Needed: 300 pistons a year for an oval air cylinder, 155 x 80 mm and 48 deep, run at up to 7 bar in clean air. The piston moves 26.8 mm up from the cap (z = 0), whose face is sunk 5 mm inside a 5 mm rim, and has to stop against the bore's end wall at z = 48; it drives a 29.95 mm steel stem, whose flat end then lies at z = 44 with an M12 thread in its centre and a 4.03 mm pin hole 10.5 mm off it along the bore. The thrust is 7.7 kN up and 7.2 kN down, and the stem does all the guiding. Magnetic switches in the side walls at x = ±16 must see the piston, and a later variant will put four springs at (±45, ±22) between piston and end wall, which has 20 mm pockets 16 deep for them.

The stem guides, so the piston should carry its seal and never touch the wall. I make it 0.3 mm smaller than the bore all round. A 4 mm O-ring cord sits in a groove 5 wide, whose floor is 3.35 from the bore: 16 % squeeze.

It is milled from 25 mm 7075-T6 plate in two set-ups and anodised. The oval is 20 thick. A 44 mm hub rises to 21.2 and is the stop, since 48 − 26.8 = 21.2. The stem's end sits 4 deep in the hub in a close pilot, and a pressed 4 mm pin keeps the oval in line with the bore. The screw's head and sealing washer start in a 30 mm counterbore underneath, 6 deep; the head stands 3 out of it and clears the sunk face of the cap by 2.

Four 10.1 mm holes at (±16, ±30) take magnets opposite the switches. The spring pockets are 13 deep and cost little while the part is on the machine.

The model, in FreeCAD:

```python
"""Piston."""

import math
import FreeCAD as App
import Part
from FreeCAD import Vector

EDGE = 0.5  # broken edges and lead-ins
RIB_W = 26
GROOVE_W = 6
GROOVE_X = (RIB_W + GROOVE_W) / 2
THREAD_LEAD = 0.3
JAW_STROKE, RAMP = 12.5, 25  # the stem drives two gripper jaws over ramps: each jaw's travel, and the ramps' angle from the piston's axis
TAN = math.tan(math.radians(RAMP))
PISTON_STROKE = round(JAW_STROKE / TAN, 1)
BORE_L, BORE_W, BORE_DEPTH = 155, 80, 48  # 110 cm2
STEM_D, STEM_PLAY = 30, 0.05
PISTON_H, PISTON_GAP, PISTON_CHAMFER = 20, 0.3, 2
PISTON_GLAND = 3.35
PISTON_GLAND_W = 5
HUB_D, HUB_H = 44, BORE_DEPTH - PISTON_STROKE  # the hub is the stop at the top of the stroke
PILOT_PLAY, PILOT_DEPTH, HEAD_BORE, HEAD_DEPTH = 0.02, 4, 30, 6
PILOT_D = STEM_D - STEM_PLAY + PILOT_PLAY
PISTON_SCREW_HOLE = 12.5
KEY_PIN_D = 4
KEY_PIN_X = 10.5
KEY_PRESS = 0.01
KEY_DEPTH = 6.5
MAGNET_H = 10
MAGNET_HOLE = 10.1
MAGNET_Y = 30
MAGNETS = [(x, y) for y in (-MAGNET_Y, MAGNET_Y) for x in (-GROOVE_X, GROOVE_X)]
SPRING_D = 20
SPRING_X = 45
SPRING_Y = 22
SPRING_IN_PISTON = 13
SPRINGS = [(x, y) for y in (-SPRING_Y, SPRING_Y) for x in (-SPRING_X, SPRING_X)]


def above(z, points):
    """Places on a face that looks up."""
    return [(Vector(x, y, z), Vector(0, 0, -1)) for x, y in points]


def below(z, points):
    """Places on a face that looks down."""
    return [(Vector(x, y, z), Vector(0, 0, 1)) for x, y in points]


def hole(shape, places, d, depth, lead=EDGE):
    """A hole with its lead-in, at the given places."""
    for point, direction in places:
        shape = shape.cut(Part.makeCylinder(d / 2, depth, point, direction))
        if lead:
            shape = shape.cut(Part.makeCone(d / 2 + lead, d / 2, lead, point, direction))
    return shape


def slot(length, width, z, height):
    """A block with round ends, standing on z."""
    r = width / 2
    x = length / 2 - r
    a, b = Vector(-x, -r, z), Vector(x, -r, z)
    c, d = Vector(x, r, z), Vector(-x, r, z)
    wire = Part.Wire([
        Part.LineSegment(a, b).toShape(),
        Part.Arc(b, Vector(x + r, 0, z), c).toShape(),
        Part.LineSegment(c, d).toShape(),
        Part.Arc(d, Vector(-x - r, 0, z), a).toShape(),
    ])
    return Part.Face(wire).extrude(Vector(0, 0, height))


def edges_at(shape, z):
    """The edges that lie at a height."""
    return [e for e in shape.Edges if abs(e.CenterOfMass.z - z) < 1e-4]


piston = slot(BORE_L - 2 * PISTON_GAP, BORE_W - 2 * PISTON_GAP, 0, PISTON_H)
piston = piston.makeChamfer(PISTON_CHAMFER, edges_at(piston, PISTON_H))
piston = piston.makeChamfer(EDGE, edges_at(piston, 0))
piston = piston.fuse(Part.makeCylinder(HUB_D / 2, HUB_H)).removeSplitter()

gland_z = (PISTON_H - PISTON_GLAND_W) / 2
gland = slot(BORE_L, BORE_W, gland_z, PISTON_GLAND_W).cut(
    slot(BORE_L - 2 * PISTON_GLAND, BORE_W - 2 * PISTON_GLAND, gland_z, PISTON_GLAND_W)
)
piston = piston.cut(gland)

piston = hole(piston, above(HUB_H, [(0, 0)]), PILOT_D, PILOT_DEPTH)
piston = hole(piston, above(HUB_H, [(0, 0)]), PISTON_SCREW_HOLE, HUB_H, 0)
piston = hole(piston, above(HUB_H - PILOT_DEPTH, [(KEY_PIN_X, 0)]), KEY_PIN_D - KEY_PRESS, KEY_DEPTH, THREAD_LEAD)
piston = hole(piston, below(0, [(0, 0)]), HEAD_BORE, HEAD_DEPTH)
piston = hole(piston, above(PISTON_H, MAGNETS), MAGNET_HOLE, MAGNET_H, THREAD_LEAD)
piston = hole(piston, above(PISTON_H, SPRINGS), SPRING_D, SPRING_IN_PISTON, 0)

result = piston.removeSplitter()
Part.show(result)
```
